One pin joins four things at mid-shank of a jumping leg: the shank, a forked link and two air cylinders. Distances are from the pin's middle, alike on both sides.
- Shank collar: 14 mm bore, 45.8 mm wide. The pin is fixed here.
- Link fork: 12 mm bushes from 23 to 30 mm out. The link turns on the pin.
- Cylinders: rod-end balls, 9 mm wide, bore 6, centred 42 mm out and 2.6 mm off the pin's axis. Each sits on a shoulder screw (6 × 16 mm shoulder, M5 × 9.5) that leans 15° from the pin's axis, both toward the offset side. The eyes tilt up to 10° on their balls.
- A hardened 6 mm dowel through the collar, 155° round from the lean, reaches 4.1 mm into the pin and keeps the lean true.
- Load: 3 kN at each ball if a valve sticks.
- Four a year.

Bending is worst where the pin leaves the collar, 19.1 mm from the ball: 3,000 × 19.1 = 57 N m. The 12 mm journal, less the M5 hole that still runs through it there, has a section modulus of about 128 mm³. That gives some 450 MPa, so the pin is 42CrMo4, quenched and tempered, with a yield near 900.

It is turned with a 14 mm middle and 12 mm journals. The shoulders of the middle lie between the fork's bushes and hold the pin endways without clips.

Each end is milled to a leaning face with an 8 mm boss, 1 mm high, so that the ball is clamped while its eye stays free to tilt. A 6 mm bore, 7.5 mm deep, supports the screw's shoulder ahead of the M5 thread. The shoulder is 16 mm and the ball 9, so the head clamps the ball 0.5 mm before the shoulder bottoms. A blind 6 mm hole takes the dowel.

The part in FreeCAD (millimetres):

```python
"""Collar pin."""

import math
import FreeCAD as App
import Part
from FreeCAD import Vector

JOURNAL_D = 12
PIN_PLAY = 0.03
BUSH_FLANGE_T, END_PLAY = 1, 0.1
HARD_DOWEL_D = 6
HARD_DOWEL_L = 20
FORK_W = 48
SHANK_PIN_D = 14
BALL_Y = 42
BALL_LEAN, BALL_DIP, BALL_OFFSET = 15, 25, 2.6
BALL_BOSS_D, BALL_BOSS_H, COLLAR_PIN_END = 8, 1, 39
SHOULDER_D = 6
SHOULDER_L = 16
SHOULDER_THREAD = 5
SHOULDER_THREAD_L = 9.5
ROD_END_B = 9  # ball width
SLEEVE_D = FORK_W - 2 * (BUSH_FLANGE_T + END_PLAY)


def polar(radius, degrees):
    return radius * math.cos(math.radians(degrees)), radius * math.sin(math.radians(degrees))


def radial(radius, degrees, y=0.0):
    """A vector of that length in the x-z plane, so many degrees from x toward z, with y added."""
    x, z = polar(radius, degrees)
    return Vector(x, y, z)


COARSE = {3: 0.5, 4: 0.7, 5: 0.8, 6: 1, 8: 1.25}
DRILL_POINT = 0.3  # of the diameter, at 118 degrees
BOTH = (1, -1)


def drill(shape, at, along, d, depth):
    """Cuts a blind hole with a drill point from the shape."""
    shape = shape.cut(Part.makeCylinder(d / 2, depth, at, along))
    return shape.cut(Part.makeCone(d / 2, 0, DRILL_POINT * d, at + along * depth, along))


def tap(shape, at, along, d, depth):
    """Cuts a blind threaded hole, with its deeper tap drill, from the shape."""
    pitch = COARSE[d]
    tap_drill = round((d - pitch) * 20) / 20
    shape = shape.cut(Part.makeCylinder(d / 2, depth, at, along))
    return drill(shape, at, along, tap_drill, depth + 3 * pitch)


def section(*points):
    """Half the section of a turned piece, from (diameter, z) pairs."""
    corners = [Vector(d / 2, 0, z) for d, z in points]
    return Part.Face(Part.makePolygon(corners + corners[:1]))


def turned(outside, start, end, lead_out):
    """A round pin, with lead-in chamfers on its outer edges."""
    half = section((0, start), (outside - 2 * lead_out, start), (outside, start + lead_out),
                   (outside, end - lead_out), (outside - 2 * lead_out, end), (0, end))
    return half.revolve(Vector(0, 0, 0), Vector(0, 0, 1), 360)


COLLAR_SEAT_L = SHOULDER_L - ROD_END_B + 0.5
COLLAR_THREAD_L = COLLAR_SEAT_L + SHOULDER_THREAD_L + 1.5

pin = turned(JOURNAL_D - PIN_PLAY, -COLLAR_PIN_END, COLLAR_PIN_END, 0.3)
pin = pin.fuse(turned(SHANK_PIN_D - PIN_PLAY, -SLEEVE_D / 2, SLEEVE_D / 2, 0.3)).removeSplitter()

# A blind hole is a little deeper than its dowel goes in.
key_depth = HARD_DOWEL_L - (SLEEVE_D - SHANK_PIN_D) / 2 + 1
pin = drill(pin, Vector(*polar(SHANK_PIN_D / 2, 180 - BALL_DIP), 0), Vector(*polar(1, -BALL_DIP), 0), HARD_DOWEL_D, key_depth)

for side in BOTH:
    outward = radial(1, side * (90 - BALL_LEAN))
    inward = outward * -1
    seat = Vector(BALL_OFFSET, 0, side * BALL_Y) + inward * (ROD_END_B / 2)
    foot = seat + inward * BALL_BOSS_H
    pin = pin.cut(Part.makeCylinder(JOURNAL_D, JOURNAL_D, foot, outward))
    pin = pin.fuse(Part.makeCylinder(BALL_BOSS_D / 2, BALL_BOSS_H, foot, outward)).removeSplitter()
    pin = pin.cut(Part.makeCylinder(SHOULDER_D / 2, COLLAR_SEAT_L, seat, inward))
    pin = tap(pin, seat, inward, SHOULDER_THREAD, COLLAR_THREAD_L)

result = pin.removeSplitter()
Part.show(result)
```
